This part is the floor stand of a folding treadmill. Distances run from the deck's pivot line, x from the middle.

- Two uprights stand at x ±335, each held by two M10 bolts in 16 mm sleeves, 2 mm behind and 28 mm ahead of the pivot line.
- A wheel bracket straddles each side with two M6 bolts, 370 and 430 mm behind.
- The stand takes round tube of 44.45 mm, its axis 37 mm above the floor.
- The deck, 582 mm wide, lies low between the sides and reaches 110 mm ahead; nothing may cross behind it.
- Six feet are each held by one 4.2 mm tapping screw from below.
- A user may press 500 N on a handrail end, 525 mm behind.
- The factory bends on one former, of 100 mm radius.
- 50,000 a year.

The deck must lie between the sides, so the base is a U, open at the rear. One S355 tube with two bends makes it without a joint. The front bar's axis is 168 mm ahead, which leaves 36 mm between tube and deck. The legs run back to 480 mm, past the wheel brackets' M6 bolts.

The handrail load puts up to 500 × 523 = 262 Nm into the tube at the rear upright bolt. With a 2 mm wall, the section left beside the 16.25 mm sleeve hole is about 1,500 mm³, so the stress is 175 MPa, half of yield.

The bends begin 68 mm ahead of the pivot line, 40 mm beyond the nearest bolt, so every hole is in straight tube and can be drilled in a jig after bending. The sleeve holes pass through both walls, so that a sleeve can be welded at top and bottom. Foot pilots go through the lower wall only. Powder coat follows welding.

The model, in CadQuery:

```python
"""Base. y runs forward from the deck's pivot line; z = 0 is the tube's axis, 37 mm above the floor."""

import cadquery as cq

SIDES = (1, -1)  # right, left
PILOT = 3.4
WELD_FIT = 0.25  # of a hole round what is welded into it
TUBE_D = 44.45
BASE_WALL = 2
BEND_R = 100
TUBE_R = TUBE_D / 2
TRACK = 335  # from the middle to base tubes, uprights and handrails
BASE_FRONT = 168
BASE_REAR = -480
FOOT_Y, FRONT_FOOT_X = (-400, -90), 180  # y of the side feet, x of the front feet
HOUSING_BOLTS = (-370, -430)
BASE_BOLTS = (-2, 28)
SLEEVE_D = 16

FEET = [(s * TRACK, y) for y in FOOT_Y for s in SIDES] + [(s * FRONT_FOOT_X, BASE_FRONT) for s in SIDES]
BASE_HOLES = ((BASE_BOLTS, SLEEVE_D + WELD_FIT), (HOUSING_BOLTS, 6.6))

path = (
    cq.Workplane("XY")
    .moveTo(TRACK, BASE_REAR)
    .lineTo(TRACK, BASE_FRONT - BEND_R)
    .tangentArcPoint((TRACK - BEND_R, BASE_FRONT), relative=False)
    .lineTo(-TRACK + BEND_R, BASE_FRONT)
    .tangentArcPoint((-TRACK, BASE_FRONT - BEND_R), relative=False)
    .lineTo(-TRACK, BASE_REAR)
    .wire()
)

base = (
    cq.Workplane("ZX", origin=(TRACK, BASE_REAR, 0))
    .circle(TUBE_R)
    .circle(TUBE_R - BASE_WALL)
    .sweep(path)
)

for ys, d in BASE_HOLES:
    points = [(s * TRACK, y) for s in SIDES for y in ys]
    base = base.cut(cq.Workplane("XY").pushPoints(points).circle(d / 2).extrude(TUBE_D, both=True))

base = base.cut(cq.Workplane("XY").pushPoints(FEET).circle(PILOT / 2).extrude(-TUBE_D))

result = base
```
